A clamp presses on bags and cartons from above with up to 1180 N, through an aluminium tray 640 × 470 mm, and this is the soft face under the outer half of that tray. From the middle of that half (x along the 640, y outward), four M8 button heads, 14 mm across and 4.4 high, stand out of the tray at x 35 and −85, y −45 and −85; four suction cups, 52 mm wide at the lip, with 18 mm stems pass through at x −150 and −255, y 43 and −52, and hang 27 mm below the tray. The goods mustn't be marked or slip, and 600 faces are needed a year.

The folded cups set the thickness. 5 mm of rubber would bury the 4.4 mm screw heads, but 52 mm cups can't fold into holes that only clear their stems: they would still stand about 10 mm proud of it, 15 mm below the tray, and hold the face off a flat carton. 18 mm takes the folded cups in with about 3 mm to spare, and no metal touches a bag. Unfolded, the cups stand 9 mm proud, so they meet the goods first and fold into their holes as the clamp comes down. The face on the inner half must be level with this one, so its designer is asked for the same 18 mm, with 60 mm holes at its two cups; at 5 mm it would hang 13 mm short of a flat carton.

The sheet is 624 × 218 mm with 10 mm corners. It stays 8 mm inside the tray's ends, where an edge could catch and peel, and leaves a gap to the face on the inner half. Four holes of 22 mm clear the screw heads by 4 mm all round, and four of 60 mm clear the lips of the cups by as much.

NBR sheet grips cartons and film and can be glued to the tray over its whole area. The load is light, a few kilopascals. At 1.3 g/cm³ the face weighs about 2.9 kg, some 2 kg more than in 5 mm, and that comes off what the robot can lift. Water jet cutting needs no die, which suits 600 a year, and doesn't scorch rubber of this thickness.

The part in build123d (millimetres):

```python
"""Outer facing."""

import math
from build123d import *

LEAD = 1
CLAMP_X = -610
CLAMP_Y = 280
CLAMP_L = 640
FACING_T = 18  # takes in the folded cups
PRESSER_X = -635
PRESSER_Y = 332
CUPS = [(-760, 440), (-865, 440), (-760, 345), (-865, 345), (-565, 130), (-785, 130)]


def corners(x, y):
    return [(x, y), (-x, y), (-x, -y), (x, -y)]


def belt(*wheels):
    """The outline laid anticlockwise round circles (x, y, r); a negative r is a hollow, 0 a sharp corner."""
    spans = []
    for (x0, y0, r0), (x1, y1, r1) in zip(wheels, wheels[1:] + wheels[:1]):
        angle = math.atan2(y1 - y0, x1 - x0) - math.acos((r0 - r1) / math.hypot(x1 - x0, y1 - y0))
        out = Vector(math.cos(angle), math.sin(angle))
        spans.append((Vector(x0, y0) + out * r0, Vector(x1, y1) + out * r1))
    with BuildSketch() as sketch:
        with BuildLine():
            for (start, end), (onward, _) in zip(spans, spans[1:] + spans[:1]):
                Line(start, end)
                if (onward - end).length > 1e-6:
                    TangentArc(end, onward, tangent=end - start)
        make_face()
    return sketch.sketch


def panel(x0, x1, y0, y1, r=0):
    return belt((x0 + r, y0 + r, r), (x1 - r, y0 + r, r), (x1 - r, y1 - r, r), (x0 + r, y1 - r, r))


def polygon(points):
    with BuildSketch() as sketch:
        Polygon(*points, align=None)
    return sketch.sketch


def revolved(profile):
    """Points (diameter, z) turned about the z axis."""
    with BuildPart() as body:
        revolve(Plane.XZ * polygon([(d / 2, z) for d, z in profile]), Axis.Z)
    return body.part


def drill(*patterns):
    cutters = []
    for holes in patterns:
        mouth = [(0, 6), (holes.sunk[0], 6), (holes.sunk[0], -holes.sunk[1]), (holes.d, -holes.sunk[1])] if holes.sunk else [(0, 6), (holes.d, 6)]
        if holes.kind == "hone":
            mouth = [(0, 6), (holes.d + 2 * LEAD, 6), (holes.d + 2 * LEAD, 0), (holes.d, -LEAD)]
        if holes.through:
            floor = [(holes.d, -holes.drilled), (0, -holes.drilled)]
        else:
            floor = [(holes.d, -holes.depth)] * (holes.kind != "drill") + [(holes.core, -holes.depth)] * (holes.kind == "tap") + [(holes.core, -holes.drilled), (0, -holes.tip)]
        cutter = revolved(mouth + floor)
        cutters += [holes.face * Pos(x, y) * cutter for x, y in holes.spots]
    add(cutters, mode=Mode.SUBTRACT)


def make_plate(outline, thickness, *holes):
    """A cut plate on z = 0."""
    with BuildPart() as plate:
        extrude(outline, thickness)
        if holes:
            drill(*holes)
    return plate.part


def pierced(outline, *cuts):
    """The outline less holes (diameter, spots) and windows (sketches)."""
    with BuildSketch() as sketch:
        add(outline)
        for cut in cuts:
            if isinstance(cut, Sketch):
                add(cut, mode=Mode.SUBTRACT)
            else:
                with Locations(*cut[1]):
                    Circle(cut[0] / 2, mode=Mode.SUBTRACT)
    return sketch.sketch


PRESSER_FOOT = corners(60, 20)
FACING_YS = (-117, 117)
TRAY_FOOT = [(PRESSER_X - CLAMP_X + x, PRESSER_Y - CLAMP_Y + y) for x, y in PRESSER_FOOT]
TRAY_CUPS = [(x - CLAMP_X, y - CLAMP_Y) for x, y in CUPS]
y = FACING_YS[1]

# The screw heads, and the cups, which fold into their holes
heads, cups = [[(sx, sy - y) for sx, sy in spots if abs(sy - y) < 100] for spots in (TRAY_FOOT, TRAY_CUPS)]

result = make_plate(pierced(panel(8 - CLAMP_L / 2, CLAMP_L / 2 - 8, -109, 109, 10), (22, heads), (60, cups)), FACING_T)
```
